This open tub is the lower half of a robotic mower's body and carries the 9.4 kg machine; 30,000 are needed a year, and positions are in mm from the ground under the rear axle, nose toward -x. A cover closes it at z=134 on a 4x3.6 gasket; wheel drives enter each side at x=0, z=96 with 53.4 spigots, 53x2 O-rings, flanges at y=±134 and screws at x=±31, z=96±21; 10 mm caster bushes sit at (-346,±106), flanged at z=83 and z=107; and the cutter's guide stands at (-148,0), z=104, with four screws on 106, over 91 mm bellows. A 123x84x52 battery enters below at x=29.5–81.5, to z=165; hatch screws lie at (19.5,±36) and (97,±36), boards at z=102 and 124, a 20 mm switch at y=82, z=88 behind; the cutter's 117 radius shield rises to z=82, and hands from behind must not reach it. Three 5x1 battery terminals pass through the bay's roof at x=33.5, y=0 and ±10. The shell round the tub gives way 6 mm to either end; on its way back, its face at x=-389 must stop on the front rim at y=±46.

So many seats must hold their places to each other that one moulding is the answer, and 30,000 a year pays for its tool. PP-GF30 is stiff and takes up hardly any water. Walls are 3 mm.

The floor lies at z=90 in front, 8 mm above the raised shield, and steps down to z=60 behind it to make room for the wheel motors. The battery bay is a pocket drawn up from below, so the pack stays outside the sealed room.

A slide on each side forms the seat of a wheel drive, with an 18° lead-in that squeezes the O-ring gently into its gland. A pin from behind forms the switch hole. The caster bushes sit at the two ends of ribbed towers.

Four fins on each side of the bay reach down to z=27. The gaps of about 13 mm let grass through and keep a hand out. But the outermost fin ends at y=122 and the tyre begins at y=158: through those 36 mm a hand on edge would pass under the wheel drive and reach the cutter, about 145 mm further on. So each side has a 3 mm wall at x=20, from that fin out to y=160 and from z=27 to z=64, 1.5 mm below the drive's flange. It reaches 2 mm into the hollow of the wheel, 6 mm clear of the rim, and leaves 12 mm to the wheel's ribs; a wall that ended at y=150 would leave 22 mm there. Over its top about 20 by 35 mm stay open below the drive's hub, too little for a hand. The slide for the drive's seat also forms the top of this wall. A groove round the rim, 5 mm wide and 4 mm deep, holds the gasket.

The model, in FreeCAD:

```python
"""Chassis tub."""

import math
import FreeCAD as App
import Part
from FreeCAD import Vector

DRAFT = 1.5
PIN_DRAFT, BORE_DRAFT = 0.5, 0.7
CORNER_R, ROOT_R = 1.5, 0.8     # inside corners between walls, and at the roots of ribs and bosses
FAR = 400                       # a cut that runs right through
AXLE_Z = 96
CUTTER_X = -148                 # the cutter's axis
SHELL_WALL = 3
FLOAT = 6                       # the shell gives way so far to either end
BUMP_STOP_Y, BUMP_STOP_W = 46, 5                                        # a lug on the front rim at each side ends the shell's travel
BIG_PILOT = 3.2
BIG_BOSS = 8.5
SMALL_PILOT = 2.3
SMALL_BOSS = 6.6
INSERT_D, INSERT_L = 5, 6       # heat-set insert M4, drawn at the size of its hole, into which its knurl melts
PORT_FLOOR_Z = 131
PORT_BAY_X = -392
PORT_BAY_DRAFT = 0.6
SKIRT_Z = 27
CASE_WALL = 3
TUB_PLAN = [(-372, 124, 34), (104, 124, 26)]
SPLIT_Z, FLOOR_Z, SUMP_Z = 134, 90, 60
SUMP_FRONT = [(-28, 50, 60), (-50, 140, 0)]
RIM_W, RIM_UNDER_Z, GROOVE_W, GROOVE_Z = 7.5, 127.5, 5, 130
CASE_SCREWS = [(-382.5, 64), (-369.5, 121.5), (-315, 134.5), (-225, 134.5), (-140, 134.5), (-55, 134.5), (55, 134.5), (114.5, 30)]
EAR_H = 13
TUB_RIBS, TUB_STRINGERS, SUMP_RIBS = (-320, -285, -250, -215), [(-215, 25), (-96, 66), (-96, 104)], [(0, 1), (55, 46), (78, 46)]
GUARD_FINS, GUARD_FIN_X, GUARD_FIN_T, GUARD_FIN_RAMP = (74, 89.5, 105, 120.5), (-15, 78), 2.6, 26
GUARD_WALL_X, GUARD_WALL_Y, GUARD_WALL_Z, GUARD_WALL_T = 20, 160, 64, 3  # from the outermost fin into the wheel's hollow, under the drive's flange
MAIN_SWITCH_AT = (82, 88)
MAIN_SWITCH_THREAD = 20
MAIN_Z = 124
MAIN_SCREWS, MAIN_RESTS = [(-79, 84), (34, 84)], [(-66, -10), (-12, 10)]
FRONT_BOARD_X = -348
FRONT_BOARD_Z = 102
FRONT_BOARD_SCREW_Y = 40
PACK_T, PACK_W, PACK_L = 52, 84, 123        # 20 V 4 Ah tool pack with a slide foot
PACK_X, PACK_FOOT_T, PACK_FOOT_W, PACK_NECK_W = 29.5, 4, 48, 38
BAY_PLAN, BAY_Z, BAY_DRAFT, BAY_RAIL_L, BAY_RAIL_LEAD = [(26.5, 44.5, 4), (90, 44.5, 4)], 42, 0.7, 45, 7
BAY_RAMP_Z, BAY_RAMP_PLAY, BAY_RAMP_T, BAY_RAMP_Y = (70, 112), 0.35, 3, (12, 22)
BAY_MOUTH = [(26, 62, 6), (90.5, 62, 6)]    # wider than the pack by a finger on each side
HATCH_SCREWS = [(19.5, 36), (97, 36)]
HATCH_BOSS = 9.6
TERMINAL_X = 33.5
TERMINAL_PITCH = 10
TERMINAL_T = 1
TERMINAL_W = 5
DRIVE_Y = 126
MOUNT_SPIGOT_D = 53.4
MOUNT_FLANGE_Z = 8
MOUNT_SCREW = (31, 21)
MOUNT_GLAND_D, MOUNT_GLAND_L, MOUNT_LEAD_L, MOUNT_LEAD_ANGLE = 56.6, 2.8, 1.6, 18        # the ring's room, behind a lead-in to ISO 3601-2
MOUNT_COLLAR_Z = MOUNT_FLANGE_Z - MOUNT_LEAD_L                                          # a collar on the mount pushes the ring through the lead-in
CASTER_AT = (-346, 106)
TOWER_Z = (83, 107)
TOWER_D = 16
BUSH_OD = 10
BUSH_L = 7.5
BUSH_GRIP = 0.09
TOWER_CAP_Z = 98.5
WELL_R, WELL_TOP_Z, WELL_HOLE_R, GUIDE_PCD = 56.5, 104, 46, 106

XY = App.Placement()
XZ = App.Placement(Vector(), App.Rotation(Vector(1, 0, 0), 90))


def slope(degrees):
    return math.tan(math.radians(degrees))


def both(half):
    """A whole plan from its corners on the +y side, front to rear."""
    return [*half, *((x, -y, *r) for x, y, *r in reversed(half) if y)]


def pair(x, y):
    return [(x, -y), (x, y)]


def pairs(table):
    return [(x, y * side, *rest) for x, y, *rest in table for side in (-1, 1)]


def polar(r, degrees, centre=(0, 0)):
    return centre[0] + r * math.cos(math.radians(degrees)), centre[1] + r * math.sin(math.radians(degrees))


def spaced(count, start=0):
    return [start + 360 * k / count for k in range(count)]


def oblong(x0, x1, y0, y1, r=0):
    return [(x0, y0, r), (x1, y0, r), (x1, y1, r), (x0, y1, r)]


def outline(corners, inset=0.0, z=0.0):
    """A closed line through corners (x, y, radius), moved inward by inset."""
    points = [Vector(c[0], c[1], z) for c in corners]
    sense = math.copysign(1, sum(a.cross(b).z for a, b in zip(points, points[1:] + points[:1])))
    edges, ends = [], []
    for k, p in enumerate(points):
        before, after = (p - points[k - 1]).normalize(), (points[(k + 1) % len(points)] - p).normalize()
        n0, n1 = (Vector(-d.y, d.x, 0) * sense for d in (before, after))
        p, turn = p + (n0 + n1) * (inset / (1 + n0.dot(n1))), math.atan2(before.cross(after).z, before.dot(after))
        r = max(corners[k][2] - inset * math.copysign(1, turn * sense), 0.3) if len(corners[k]) > 2 and corners[k][2] else 0
        if r:
            reach = r * math.tan(abs(turn) / 2)
            middle = p + (after - before).normalize() * (r / math.cos(turn / 2) - r)
            ends.append((p - before * reach, middle, p + after * reach))
        else:
            ends.append((p, None, p))
    for k, (start, middle, end) in enumerate(ends):
        edges.append(Part.LineSegment(ends[k - 1][2], start).toShape())
        if middle is not None:
            edges.append(Part.Arc(start, middle, end).toShape())
    return Part.Wire(edges)


def prism(corners, z0, z1, inset=0.0, draft=DRAFT, at=XY):
    """The outline at z0, drawn to z1 and narrowing on the way by the draft."""
    if draft:
        body = Part.makeLoft([outline(corners, inset, z0), outline(corners, inset + abs(z1 - z0) * slope(draft), z1)], True, True)
    else:
        body = Part.Face(outline(corners, inset, z0)).extrude(Vector(0, 0, z1 - z0))
    return body.transformed(at.toMatrix())


def turned(profile, at=XY):
    """A round body from its half section (r, z, radius)."""
    section = Part.Face(outline(profile))
    section.rotate(Vector(), Vector(1, 0, 0), 90)
    return section.revolve(Vector(), Vector(0, 0, 1), 360).transformed(at.toMatrix())


def peg(d, z0, z1, centre=(0, 0), draft=PIN_DRAFT, at=XY):
    """A boss or a core pin, d across at z0 and narrowing toward z1."""
    (low, r0), (high, r1) = sorted([(z0, d / 2), (z1, d / 2 - abs(z1 - z0) * slope(draft))])
    base = Vector(centre[0], centre[1], low)
    body = Part.makeCone(r0, r1, high - low, base) if draft else Part.makeCylinder(d / 2, high - low, base)
    return body.transformed(at.toMatrix())


def rod(d, z0, z1, centre=(0, 0)):
    return peg(d, z0, z1, centre, 0)


def pilot(d, mouth, end, centre=(0, 0), at=XY):
    """A cored hole with draft, d across 5 in from its mouth, where the screw's thread bears."""
    return peg(d + 10 * slope(BORE_DRAFT), mouth, end, centre, BORE_DRAFT, at)


def block(x0, x1, y0, y1, z0, z1):
    return Part.makeBox(x1 - x0, y1 - y0, z1 - z0, Vector(x0, y0, z0))


def rib(a, b, z0, z1, thick, draft=PIN_DRAFT):
    """A rib from a to b in plan, thick at its root z0."""
    side = Vector(a[1] - b[1], b[0] - a[0], 0).normalize() * (thick / 2)
    return prism([(p[0] + side.x * s, p[1] + side.y * s) for p, s in ((a, 1), (a, -1), (b, -1), (b, 1))], z0, z1, draft=draft)


def frame(corners, z0, z1, outer, inner, draft=DRAFT):
    """A wall between two insets of an outline, thinning from z0 to z1."""
    return prism(corners, z0, z1, outer, draft).cut(prism(corners, z0, z1, inner, -draft))


def capped(body, r):
    """The body with the edge round its top rounded."""
    return body.makeFillet(r, max(body.Faces, key=lambda face: face.CenterOfMass.z).Edges)


def creases(body, z0=-FAR, z1=FAR, hollow=True):
    """The sharp inside corners that lie between two heights, or the sharp outside edges."""
    normals, found = {}, []
    for face in body.Faces:
        surface = face.Surface
        for edge in face.Edges:
            if edge.Degenerated:
                continue
            t = edge.getParameterByLength(edge.Length / 2)
            point = edge.valueAt(t)
            if not z0 - 0.01 <= point.z <= z1 + 0.01:
                continue
            normal, key = face.normalAt(*surface.parameter(point)), edge.hashCode()
            if key in normals:
                way = edge.tangentAt(t) * (-1 if edge.Orientation == "Reversed" else 1)
                if normals[key].cross(normal).dot(way) * (1 if hollow else -1) > 0.4:
                    found.append(edge)
            normals[key] = normal
    return found


def across(profile, y0=-FAR, y1=FAR):
    """A side view (x, z, radius) drawn across from y0 to y1."""
    return prism(profile, -y0, -y1, 0, 0, XZ)


def fin(profile, z0, z1, thick, y=0, draft=PIN_DRAFT):
    """A lengthwise rib with a side view (x, z), thick at its root z0."""
    ends = [corner[0] for corner in profile]
    return across(profile).common(rib((min(ends) - 3, y), (max(ends) + 3, y), z0, z1, thick, draft)).Solids[0]


def sides(*shapes):
    """Each shape and its mirror image on the other side."""
    return [s for shape in shapes for s in (shape, shape.mirror(Vector(), Vector(0, 1, 0)))]


CUTTER_AT = (CUTTER_X, 0)
BAY_ROOF_Z = BAY_Z + PACK_L
DRIVE_PLANES = [App.Placement(Vector(0, DRIVE_Y * side, AXLE_Z), App.Rotation(Vector(1, 0, 0), -90 * side)) for side in (-1, 1)]
MOUNT_SCREWS = [(MOUNT_SCREW[0] * i, MOUNT_SCREW[1] * j) for i in (-1, 1) for j in (-1, 1)]
GUIDE_SCREWS = [polar(GUIDE_PCD / 2, a) for a in spaced(4, 45)]
MAIN_PILLARS = pairs(MAIN_SCREWS) + MAIN_RESTS
TERMINALS = [(TERMINAL_X, TERMINAL_PITCH * k) for k in (-1, 0, 1)]


def floor_under(x):
    return FLOOR_Z if x < SUMP_FRONT[-1][0] else SUMP_Z


def tub_body(depth):
    """The tub with its step over the cutter, and what is drawn up into it from below: the cutter's well, the battery bay and the board's pillars."""
    step = prism(both([(-FAR, SUMP_FRONT[-1][1]), *SUMP_FRONT[::-1]]), FLOOR_Z + depth, SUMP_Z - 1, -depth, -DRAFT)
    well = peg(2 * (WELL_R + depth), FLOOR_Z - 1, WELL_TOP_Z - CASE_WALL + depth, CUTTER_AT, DRAFT)
    bay = prism(both(BAY_PLAN), BAY_Z, BAY_ROOF_Z + depth, -depth, BAY_DRAFT)
    pillars = [peg(10 + 2 * depth, floor_under(x) - 1, MAIN_Z - 12 + depth, (x, y), 1) for x, y in MAIN_PILLARS]
    body = prism(both(TUB_PLAN), SPLIT_Z, SUMP_Z + depth, depth).cut(step)
    body = body.makeFillet(CORNER_R + depth, creases(body))
    body = body.makeFillet(CORNER_R + CASE_WALL - depth, creases(body, z1=RIM_UNDER_Z, hollow=False))
    return body, [capped(hollow, CORNER_R) for hollow in (well, bay, *pillars)]


def bay_ramp(x, y, angle, gap):
    """A rib that leads the pack to its rails; it stands on a wall that lies gap from the pack's face at x, y."""
    (toe, knee), top = BAY_RAMP_Z, BAY_ROOF_Z + 1
    side = [(BAY_RAMP_PLAY, top), (BAY_RAMP_PLAY + (top - knee) * slope(PIN_DRAFT), knee), (gap + 0.5, toe), (gap + 0.5, top)]
    return fin(side, top, toe, BAY_RAMP_T).rotated(Vector(), Vector(0, 0, 1), angle).translated(Vector(x, y, 0))


def drive_bore(plane):
    """The mount's pilot, the O-ring's gland, and its lead-in with both edges rounded."""
    r, gland, floor = MOUNT_SPIGOT_D / 2 + 0.1, MOUNT_GLAND_D / 2, MOUNT_COLLAR_Z - MOUNT_GLAND_L
    mouth = gland + MOUNT_LEAD_L * slope(MOUNT_LEAD_ANGLE)
    return turned([(0, -8), (r, -8), (r + 0.15, floor), (gland, floor), (gland, MOUNT_COLLAR_Z, 1), (mouth, MOUNT_FLANGE_Z, 0.2), (mouth + 0.3, MOUNT_FLANGE_Z),
                   (mouth + 0.3, MOUNT_FLANGE_Z + 1), (0, MOUNT_FLANGE_Z + 1)], plane)


plan, slot = both(TUB_PLAN), TERMINAL_T / 2 - 0.02
(outside, hollows), (room, humps) = tub_body(0), tub_body(CASE_WALL)
(bay_front, bay_y, _), (bay_rear, _, _), rail_end, (x0, x1) = *BAY_PLAN, BAY_ROOF_Z - BAY_RAIL_L, GUARD_FIN_X
ramps = []
for side in (-1, 1):
    ramps += [bay_ramp(PACK_X, BAY_RAMP_Y[0] * side, 180, PACK_X - bay_front),
              bay_ramp(PACK_X + PACK_T, BAY_RAMP_Y[1] * side, 0, bay_rear - PACK_X - PACK_T),
              bay_ramp((bay_front + bay_rear) / 2, PACK_W / 2 * side, 90 * side, bay_y - PACK_W / 2)]
sump_top = SUMP_Z + CASE_WALL
guard = [(x0, sump_top), (x0 + GUARD_FIN_RAMP, SKIRT_Z, 8), (x1 - GUARD_FIN_RAMP, SKIRT_Z, 8), (x1, sump_top)]
room = room.cut(humps)
room = room.makeFillet(CORNER_R, creases(room, z1=RIM_UNDER_Z, hollow=False))
rail = [(bay_front - 1, PACK_FOOT_W / 2 + 3.4), (bay_front - 1, PACK_FOOT_W / 2 + 0.4), (PACK_X + PACK_FOOT_T + 0.1, PACK_FOOT_W / 2 + 0.4),
        (PACK_X + PACK_FOOT_T + 0.1, PACK_NECK_W / 2 + 0.4), (PACK_X + PACK_FOOT_T + 3.1, PACK_NECK_W / 2 + 0.4), (PACK_X + PACK_FOOT_T + 3.1, PACK_FOOT_W / 2 + 3.4)]
bump_stop = PORT_BAY_X + SHELL_WALL + (SPLIT_Z - PORT_FLOOR_Z + SHELL_WALL) * slope(PORT_BAY_DRAFT) + FLOAT

rim = Part.makeLoft([outline(plan, -RIM_W, SPLIT_Z), outline(plan, -RIM_W + 0.2, RIM_UNDER_Z + 0.3), outline(plan, 1, RIM_UNDER_Z - 0.3)], True, True)
tub = outside.fuse(rim).removeSplitter()
tub = tub.fuse(prism(both(BAY_MOUTH), SUMP_Z, BAY_Z, -CASE_WALL - 0.2, BAY_DRAFT)).removeSplitter()
tub = tub.makeFillet(CORNER_R, creases(tub))
tub = tub.fuse([peg(BIG_BOSS, SPLIT_Z, SPLIT_Z - EAR_H, at) for at in pairs(CASE_SCREWS)]).removeSplitter()
tub = tub.fuse(sides(prism(oblong(bump_stop, TUB_PLAN[0][0] - GROOVE_W, BUMP_STOP_Y - BUMP_STOP_W / 2, BUMP_STOP_Y + BUMP_STOP_W / 2),
                           SPLIT_Z, RIM_UNDER_Z + 0.5))).removeSplitter()
# seats for the two wheel drives
for plane in DRIVE_PLANES:
    tub = tub.fuse([peg(MOUNT_SPIGOT_D + 7.8, -5, MOUNT_FLANGE_Z, at=plane),
                    *(peg(BIG_BOSS, -5, MOUNT_FLANGE_Z, at, at=plane) for at in MOUNT_SCREWS)]).removeSplitter()
outer_roots = [edge for edge in creases(tub, SUMP_Z, RIM_UNDER_Z - 1) if abs(edge.CenterOfMass.y) > TUB_PLAN[0][1] - CASE_WALL]
tub = tub.makeFillet(ROOT_R, [edge for edge in outer_roots if edge.Length > MOUNT_SPIGOT_D])
tub = tub.cut([prism(oblong(-16, 16, RIM_UNDER_Z - 1.8, RIM_UNDER_Z + 0.5), (DRIVE_Y + 10) * side, TUB_PLAN[0][1] * side, 0, 1, XZ) for side in (-1, 1)])
# the battery bay stands above the rim; then the room, and the hollows of bay, cutter well and board pillars
tub = tub.fuse(humps[1].cut(block(-FAR, FAR, -FAR, FAR, 0, SUMP_Z + 1))).removeSplitter()
tub = tub.fuse([peg(HATCH_BOSS, sump_top, BAY_Z, at) for at in pairs(HATCH_SCREWS)]).removeSplitter()
tub = tub.cut([room, *hollows, capped(prism(both(BAY_MOUTH), BAY_Z, SUMP_Z, 0, BAY_DRAFT), CORNER_R)]).removeSplitter()
tub = tub.fuse([*sides(prism(rail, BAY_ROOF_Z, rail_end, 0, PIN_DRAFT),
                       prism(rail, rail_end, rail_end - BAY_RAIL_LEAD, BAY_RAIL_L * slope(PIN_DRAFT), 6.5)), *ramps]).removeSplitter()
# fins beside the bay keep a hand from the blades and let the grass through
tub = tub.fuse(sides(*(fin(guard, sump_top, SKIRT_Z - 1, GUARD_FIN_T, y) for y in GUARD_FINS))).removeSplitter()
tub = tub.makeFillet(ROOT_R, [edge for edge in creases(tub, SUMP_Z, SUMP_Z) if abs(edge.CenterOfMass.y) > GUARD_FINS[0] - GUARD_FIN_T])
# a wall under each wheel drive closes the slot between the fins and the wheel
tub = tub.fuse(sides(rib((GUARD_WALL_X, GUARD_FINS[-1]), (GUARD_WALL_X, GUARD_WALL_Y), GUARD_WALL_Z, SKIRT_Z, GUARD_WALL_T))).removeSplitter()
guide_screws = [(CUTTER_X + x, y) for x, y in GUIDE_SCREWS]
tub = tub.fuse([peg(BIG_BOSS, WELL_TOP_Z - 1, FLOOR_Z, at) for at in guide_screws]).removeSplitter()
tub = tub.fuse([peg(SMALL_BOSS, MAIN_Z - 10, MAIN_Z, at) for at in MAIN_PILLARS]).removeSplitter()
tub = tub.fuse([peg(SMALL_BOSS, FLOOR_Z + 1, FRONT_BOARD_Z, at) for at in pair(FRONT_BOARD_X, FRONT_BOARD_SCREW_Y)]).removeSplitter()
# caster towers, braced to the floor, and ribs across the front
for at in pair(*CASTER_AT):
    tub = tub.fuse([peg(TOWER_D + 0.4, FLOOR_Z + 1, TOWER_Z[1], at), peg(TOWER_D + 0.2, FLOOR_Z + 1, TOWER_Z[0], at)]).removeSplitter()
    tub = tub.fuse([rib(at, polar(24, a * math.copysign(1, at[1]), at), FLOOR_Z + 1, TOWER_CAP_Z - 1, 2.2) for a in (0, -45)]).removeSplitter()
tub = tub.fuse([rib((x, -121), (x, 121), FLOOR_Z + 2, FLOOR_Z + 11, 2.2) for x in TUB_RIBS]).removeSplitter()
tub = tub.fuse([rib((TUB_RIBS[0], y), (x, y), FLOOR_Z + 2, FLOOR_Z + 11, 2.2) for x, y in pairs(TUB_STRINGERS)]).removeSplitter()
tub = tub.fuse([rib((x, y), (x, math.copysign(120.5, y)), SUMP_Z + 2, SUMP_Z + 11, 2.2) for x, y in pairs(SUMP_RIBS)]).removeSplitter()
# holes
tub = tub.cut(frame(plan, SPLIT_Z, GROOVE_Z, -GROOVE_W, 0))
tub = tub.cut(rod(2 * WELL_HOLE_R, FLOOR_Z, WELL_TOP_Z, CUTTER_AT))
for end, way in zip(TOWER_Z, (1, -1)):
    for at in pair(*CASTER_AT):
        tub = tub.cut([rod(BUSH_OD - BUSH_GRIP, end, end + way * (BUSH_L - 0.5), at), peg(BUSH_OD - 0.6, end, FLOOR_Z + CASE_WALL / 2, at, 1)])
tub = tub.cut([pilot(BIG_PILOT, SPLIT_Z, SPLIT_Z - EAR_H + 2, at) for at in pairs(CASE_SCREWS)])
tub = tub.cut([pilot(BIG_PILOT, WELL_TOP_Z, FLOOR_Z + 2.5, at) for at in guide_screws])
tub = tub.cut([hole for at in pairs(HATCH_SCREWS) for hole in (rod(INSERT_D, BAY_Z, BAY_Z + INSERT_L + 0.5, at), peg(INSERT_D - 0.4, BAY_Z, SUMP_Z, at))])
tub = tub.cut(Part.makeCylinder((MAIN_SWITCH_THREAD + 0.4) / 2, FAR, Vector(TUB_PLAN[1][0] - 2 * CASE_WALL, *MAIN_SWITCH_AT), Vector(1, 0, 0)))
tub = tub.cut([pilot(SMALL_PILOT, MAIN_Z, MAIN_Z - 9, at) for at in MAIN_PILLARS])
tub = tub.cut([pilot(SMALL_PILOT, FRONT_BOARD_Z, FLOOR_Z + CASE_WALL, at) for at in pair(FRONT_BOARD_X, FRONT_BOARD_SCREW_Y)])
tub = tub.cut([block(x - TERMINAL_W / 2, x + TERMINAL_W / 2, y - slot, y + slot, BAY_ROOF_Z, BAY_ROOF_Z + CASE_WALL) for x, y in TERMINALS])
for plane in DRIVE_PLANES:
    tub = tub.cut([drive_bore(plane), *(pilot(BIG_PILOT, MOUNT_FLANGE_Z, -3, at, plane) for at in MOUNT_SCREWS)])

result = tub.removeSplitter()
Part.show(result)
```
